Join a silicon carbide scanning mirror to the shaft of its motor, in a laser head.
1. Datum: the front face of the motor housing, on the shaft's axis, distances outward, mm.
2. Shaft: 7.98 across, ending at 8. A 2 mm spring pin, 30 long, crosses it at 4, square to the mirror's face. The pin is also the end stop, so it must stick out on both sides.
3. Rubber stops beside the shaft leave a radius of 11 free.
4. Mirror: a foot 14 wide and 3.7 thick, centred on the axis, starts at 11. The mirror's plate starts at 18 on one mirror and 22 on the other.
5. Peak torque 0.24 N m, reversing within milliseconds; no play. Every gram far from the axis costs speed.
6. The joint may warm by 40 K after assembly.
7. 400 a year.

Heat decides the material. The foot is bonded, and 40 K shift its edges against the holder by the difference in expansion. In titanium that is about 4.6 × 10⁻⁶ × 40 × 7 = 0.0013 mm. Across 0.15 mm of epoxy with a shear modulus of 1 GPa it makes 9 MPa. Aluminium would make about 37 MPa, too much for the bond.

The holder is turned, 16 mm across and 16 mm long, from 1 to 17 mm, so it clears housing and mirror by at least 1 mm. One end has an 8 mm socket for the shaft. The other has a slot 4 mm wide and 6 mm deep, with 0.15 mm for glue on each side of the foot. Between them stay 2.5 mm of metal.

The stop pin passes through a 2.1 mm hole and sets the angle. An M3 set screw, a quarter turn away, takes up the play. The torque stresses the bond by only about 0.6 MPa.

CAD program (FreeCAD, mm):

```python
"""Mirror holder. The front face of the motor housing lies at z = -10, and outward is -z."""

import FreeCAD as App
import Part
from FreeCAD import Vector

LEAD_IN = 0.5
BEARING = (19, 8, 6)
SHAFT_NOSE = -18
CLAMP_D, CLAMP_Z, CLAMP_SLOT = 16, (-27, -11), (4, 6)  # mirror holder
STOP_PIN_Z = -14


def half_section(*corners):
    """The sketch of a turned piece: corners of diameter, height and, if it is broken, chamfer."""
    points, plain = [], [Vector(c[0] / 2, 0, c[1]) for c in corners]
    for k, (corner, p) in enumerate(zip(corners, plain)):
        neighbours = plain[k - 1], plain[(k + 1) % len(plain)]
        points += [p + (q - p).normalize() * corner[2] for q in neighbours] if len(corner) > 2 else [p]
    return Part.Face(Part.makePolygon(points + points[:1]))


low, high = CLAMP_Z
section = half_section((0, low), (CLAMP_D, low, 1), (CLAMP_D, high, LEAD_IN), (BEARING[1], high, 0.3), (BEARING[1], SHAFT_NOSE - 0.5), (0, SHAFT_NOSE - 0.5))
holder = section.revolve(Vector(0, 0, 0), Vector(0, 0, 1), 360)

slot = Part.makeBox(2 * CLAMP_D, CLAMP_SLOT[0], CLAMP_SLOT[1], Vector(-CLAMP_D, -CLAMP_SLOT[0] / 2, low))
cross_hole = Part.makeCylinder(2.1 / 2, CLAMP_D + 2, Vector(0, -CLAMP_D / 2 - 1, STOP_PIN_Z), Vector(0, 1, 0))
side_hole = Part.makeCylinder(3 / 2, CLAMP_D / 2 + 1, Vector(0, 0, STOP_PIN_Z), Vector(1, 0, 0))
holder = holder.cut(slot).cut(cross_hole).cut(side_hole).removeSplitter()

result = holder
Part.show(result)
```
